Hangs one side of a switch under its box's roof and carries one end of the rotor. Datum: x outward from the box's middle; y rearward and z up from the rotor's axis.

- Roof: underside at z = 107.5, M6 studs at x = 159, y = -43, 85 and 245.
- Two moulded bases, edges at x = 139, top face at z = 39. M5 screws at x = 131: y = -72 and 213 in the first, 271 and 303 in the second.
- Rotor: turns on a 5 mm stud that points inward from this part. Its bearing seats at x = 145.5.
- Keep free for a moving frame: x above 170, and y = -12 to 42 above z = 45.
- Loads: allow half the unit's weight, 118 N. A stuck blade, 52.5 mm from the axis, meets about 10 N m: 190 N across the bearing.
- Indoors, dry. 1,500 a year.

Roof, bases and rotor must stay in line with each other, so I join them by one folded sheet part. Laser cutting places all its holes in one blank. S355 at 2.5 mm is stiff enough and folds with a 2.5 mm radius; zinc plating protects it.

The main web stands on edge, 24 mm high and 393 mm long, with its inner face at x = 145.5 where the bearing seats. It clears the bases by 6.5 mm. A rounded lug, 36 mm wide, reaches down to carry the rotor's stud.

Three straps, 28 mm wide, rise to the roof and turn outward under the studs. They end at x = 168, inside the limit. Between the first two the web stays low, so the moving frame can pass over it. Four narrower feet turn inward and lie on the bases.

Even if one roof tab took the full 118 N, 11 mm from the web, the stress would be 118 x 11 / 29.2 = 44 MPa. The feet are narrower and also take the stuck blade's pull. If one foot took both loads, 308 N, 14.5 mm from the web, the stress would be 308 x 14.5 / 18.75 = 238 MPa, still below the 355 MPa at which S355 yields.

The part in build123d (millimetres):

```python
"""Right rail. x is as in the brief, but the rotor's axis lies at y = 105, z = 96."""

from math import cos, radians, sin
from build123d import *

SKIN = 1.5
BRACKET = 2.5
COPPER = 4
CLEAR5 = 5.5
CLEAR6 = 6.6
TOP = 205
CEILING = TOP - SKIN
AXIS_Z = 133
BAIL = (120, AXIS_Z)
POST_D = 18
BASE_TOP = 135
SEAT_Z = 125
JAW_REACH = 25
ROTOR = (105, SEAT_Z - COPPER - JAW_REACH)
RAIL_X, STUD_X, FOOT_X = 145.5, 159, 131
STUD_YS, FOOT_YS = {-1: (62, 190, 326), 1: (62, 190, 350)}, {-1: (33, 300, 352), 1: (33, 318, 376, 408)}  # left and right
TOGGLE_ANGLE = -10
ROCKER_AT = 144
ROCKER_ARM = 100
ROCKER_WIDE = 26
ROCKER_SWING = 40


def polar(radius, angle, centre=(0, 0)):
    return centre[0] + radius * cos(radians(angle)), centre[1] + radius * sin(radians(angle))


ROCKER, ROCKER_ANGLE = polar(ROCKER_AT, TOGGLE_ANGLE, BAIL), TOGGLE_ANGLE + 180 + ROCKER_SWING / 2


def level(z):
    return Plane.XY.offset(z)


def front(y):
    return Plane.XZ.offset(-y)


def side(x):
    return Plane.YZ.offset(x)


def outline(*corners):
    """A polygon in the sketch that is being drawn; a corner is (u, v) or (u, v, radius)."""
    with BuildSketch() as polygon:
        with BuildLine():
            Polyline([corner[:2] for corner in corners], close=True)
        make_face()
        for u, v, radius in (corner for corner in corners if len(corner) == 3):
            fillet(polygon.vertices().sort_by_distance((u, v, 0))[0], radius)
    add(polygon.sketch)


def plate(plane, thick, *corners, mode=Mode.ADD):
    with BuildSketch(plane) as face:
        outline(*corners)
    extrude(face.sketch, thick, dir=plane.z_dir, mode=mode)


def fold(plane, wide, thick, *points, radius=None):
    """Extrudes a bent section. The metal lies left of the points; bends have a radius of one thickness if none is given."""
    inner, path = radius or thick, [Vector(point) for point in points]
    lefts = [Vector(0, 0, 1).cross(b - a).normalized() for a, b in zip(path, path[1:])]
    near, far = [], []
    for p, a, b in zip(path, lefts[:1] + lefts, lefts + lefts[-1:]):
        q, turn = p + (a + b) * (thick / (1 + a.dot(b))), a.cross(b).Z
        near.append((p.X, p.Y, inner + thick * (turn > 0))[:2 if a is b else 3])
        far.append((q.X, q.Y, inner + thick * (turn < 0))[:2 if a is b else 3])
    plate(plane, wide, *near, *reversed(far))


def pads(plane, high, size, *points, taper=0, mode=Mode.ADD):
    """Extrudes a circle (diameter) or a rounded rectangle (wide, long, radius) at each point."""
    with BuildSketch(plane) as faces, Locations(*points):
        RectangleRounded(*size) if isinstance(size, tuple) else Circle(size / 2)
    extrude(faces.sketch, high, taper=taper, mode=mode)


def holes(plane, size, *points, reach=6):
    """Cuts through the sheet that lies within reach of the plane."""
    pads(plane.offset(-reach), 2 * reach, size, *points, mode=Mode.SUBTRACT)


def arm(a, b, wide, mode=Mode.ADD):
    """A round-ended bar or slot in the sketch that is being drawn."""
    SlotCenterPoint((Vector(a) + Vector(b)) / 2, b, wide, mode=mode)


def bow(centre, radius, start, sweep, wide, mode=Mode.ADD):
    """The same along an arc."""
    with BuildLine() as path:
        CenterArc(centre, radius, start, sweep)
    SlotArc(path.edge(), wide, mode=mode)


hand = 1

out, edge, studs, feet = RAIL_X + BRACKET, BASE_TOP - 6, STUD_YS[hand], FOOT_YS[hand]
with BuildPart() as rail:
    with BuildSketch(side(RAIL_X)):
        with Locations((feet[0] - 9, edge)):
            Rectangle(feet[-1] - feet[0] + 18, 24, align=(Align.MIN, Align.MAX))
        arm(ROTOR, (ROTOR[0], 110), 36)
        if hand < 0:
            outline((142, 68, 10), (195, 68, 10), (229, 105), (229, edge), (204, 180), (164, 180, 10), (142, edge))
            arm(ROCKER, (ROCKER[0], 112), ROCKER_WIDE)
            bow(ROCKER, ROCKER_ARM, ROCKER_ANGLE - 0.25, 0.5 - ROCKER_SWING, POST_D + 1, Mode.SUBTRACT)  # left rail only: the slot's ends stop a swinging lever
    extrude(amount=BRACKET)
    for y in studs:
        fold(front(y + 14), 28, BRACKET, (STUD_X + 9, CEILING), (RAIL_X, CEILING), (RAIL_X, 180 if (hand, y) == (-1, studs[1]) else edge))
    for y in feet:
        fold(front(y + 9), 18, BRACKET, (out, edge), (out, BASE_TOP + BRACKET), (FOOT_X - 8, BASE_TOP + BRACKET))
    holes(level(CEILING), CLEAR6, *[(STUD_X, y) for y in studs])
    holes(level(BASE_TOP), CLEAR5, *[(FOOT_X, y) for y in feet])
    holes(side(out), 5, *([ROTOR, ROCKER] if hand < 0 else [ROTOR]))

result = rail.part
```
